The therapist's hand controller needs a parking place on the back of a walking exoskeleton, where it can be read and keyed while he walks behind, and lifted off with one hand.

- It mounts on a horizontal handle bar, 12 mm thick and 24 mm high, with 5 mm rounded edges. Two M4 threads in the bar's rear face are 68 mm apart, 13 mm below its top edge.
- Controller: 178 × 54 × 24 mm, about 0.2 kg with the pull of its cord. Its flat back has two magnets, 10 mm across, flush with the surface and 44 mm apart. Outside them, 70 mm apart, are two holes of 6.5 mm, 4.5 mm deep. All four lie on its long middle line.
- The display must face up and to the rear.
- It must not slide or drop off with each step.
- Volume: 100 a year, for indoor use.

Magnets are good at holding on and poor at stopping a slide, so the two jobs are split. Two 10 × 3 mm magnets sit in pockets of the sloping face, opposite those in the controller. Two pegs, 6 mm thick and 4 mm high, stand in its holes and take the sideways jolts. Their chamfered tips find the holes without looking, and a straight pull frees the controller.

The face slopes at 45 degrees, so it looks up and back at someone walking behind. It is 30 mm deep and the body 84 mm long, enough to back up the magnets and pegs while the controller's ends stay free to grasp.

Below the face, the body sits over the bar's top edge and a 4 mm flange runs down the rear, where two M4 screws hold it. The body ends 0.3 mm above the bar's top, which catches it if it is pushed forward. A wedge with pegs and pockets at 45 degrees would need several set-ups to mill; at 100 a year it is printed in PA12 without a tool.

The model, in FreeCAD:

```python
"""Cradle."""

import math
import FreeCAD as App
import Part
from FreeCAD import Vector

NX = Vector(-1, 0, 0)
NY = Vector(0, -1, 0)
BOTH = (1, -1)
CLEARANCE = {3: 3.4, 4: 4.5, 5: 5.5, 6: 6.6, 8: 9}
GRIP_Y = (251, 263)
GRIP = [(90, 514, 24), (94, 400, 300), (88, 262, 24), (0, 272, 260)]  # the left half of the handle frame
GRIP_POSTS = [(a * 73, z) for a in BOTH for z in (277, 501)]
CRADLE_X, CRADLE_AT, CRADLE_TILT, CRADLE_MAGNETS, CRADLE_SCREWS = -16, (GRIP_Y[1] + 4, 526), 45, 22, 34
CRADLE_PEGS, PEG = 35, (6, 4)


def corner(before, here, after):
    """Where a corner's round starts, its middle, and where it ends."""
    p, radius = Vector(0, *here[:2]), here[2] if len(here) > 2 else 0
    into, onward = (p - Vector(0, *before[:2])).normalize(), (Vector(0, *after[:2]) - p).normalize()
    if not radius:
        return p, p, p
    turn = into.getAngle(onward)
    reach = radius * math.tan(turn / 2)
    return p - into * reach, p + (onward - into).normalize() * (math.hypot(radius, reach) - radius), p + onward * reach


def outline(corners):
    """The face inside a polygon with rounded corners, given as (y, z, radius)."""
    rounds = [corner(corners[k - 1], c, corners[(k + 1) % len(corners)]) for k, c in enumerate(corners)]
    edges = []
    for (start, middle, end), following in zip(rounds, rounds[1:] + rounds[:1]):
        if (end - start).Length > 1e-6:
            edges.append(Part.Arc(start, middle, end).toShape())
        if (following[0] - end).Length > 1e-6:
            edges.append(Part.LineSegment(end, following[0]).toShape())
    return Part.Face(Part.Wire(edges))


def controller_plane():
    tilt = math.radians(CRADLE_TILT)
    normal = Vector(0, math.cos(tilt), math.sin(tilt))
    return App.Placement(Vector(CRADLE_X, *CRADLE_AT), App.Rotation(NX, normal.cross(NX), normal, "ZXY"))


def cradle_holes():
    return [Part.makeCylinder(CLEARANCE[4] / 2, 6, Vector(CRADLE_X + a * CRADLE_SCREWS, GRIP_Y[1] + 5, GRIP_POSTS[1][1]), NY) for a in BOTH]


def make_cradle():
    """A wedge on the handle frame's top bar; two magnets hold the controller on its two pegs.
    The origin lies far below and ahead of the bar, with y to the rear and z up: the bar's rear face is at y = 263, its top edge at z = 514, and its two threads are at x = -50 and 18."""
    face, back, top = controller_plane(), GRIP_Y[1], GRIP[0][1]
    normal = face.Rotation.multVec(Vector(0, 0, 1))
    low, high = (face.multVec(Vector(0, a * 15, 0)) for a in (-1, 1))

    profile = outline([(back, top - 20), (back + 4, top - 20, 2), (back + 4, top - 6, 2), (low.y, low.z - 3, 1), (low.y, low.z, 1), (high.y, high.z, 1), (high.y - 2, top + 0.3, 1), (back, top + 0.3)])
    profile.translate(Vector(CRADLE_X - CRADLE_SCREWS - 8, 0, 0))
    cradle = profile.extrude(Vector(2 * (CRADLE_SCREWS + 8), 0, 0))

    magnets = [Part.makeCylinder(10.1 / 2, 4, face.multVec(Vector(a * CRADLE_MAGNETS, 0, -3)), normal) for a in BOTH]

    pegs = []
    for a in BOTH:
        pegs.append(Part.makeCylinder(PEG[0] / 2, PEG[1] - 1, face.multVec(Vector(a * CRADLE_PEGS, 0, 0)), normal))
        pegs.append(Part.makeCone(PEG[0] / 2, PEG[0] / 2 - 1, 1, face.multVec(Vector(a * CRADLE_PEGS, 0, PEG[1] - 1)), normal))

    return cradle.cut(magnets).fuse(pegs).cut(cradle_holes()).removeSplitter()


result = make_cradle()
Part.show(result)
```
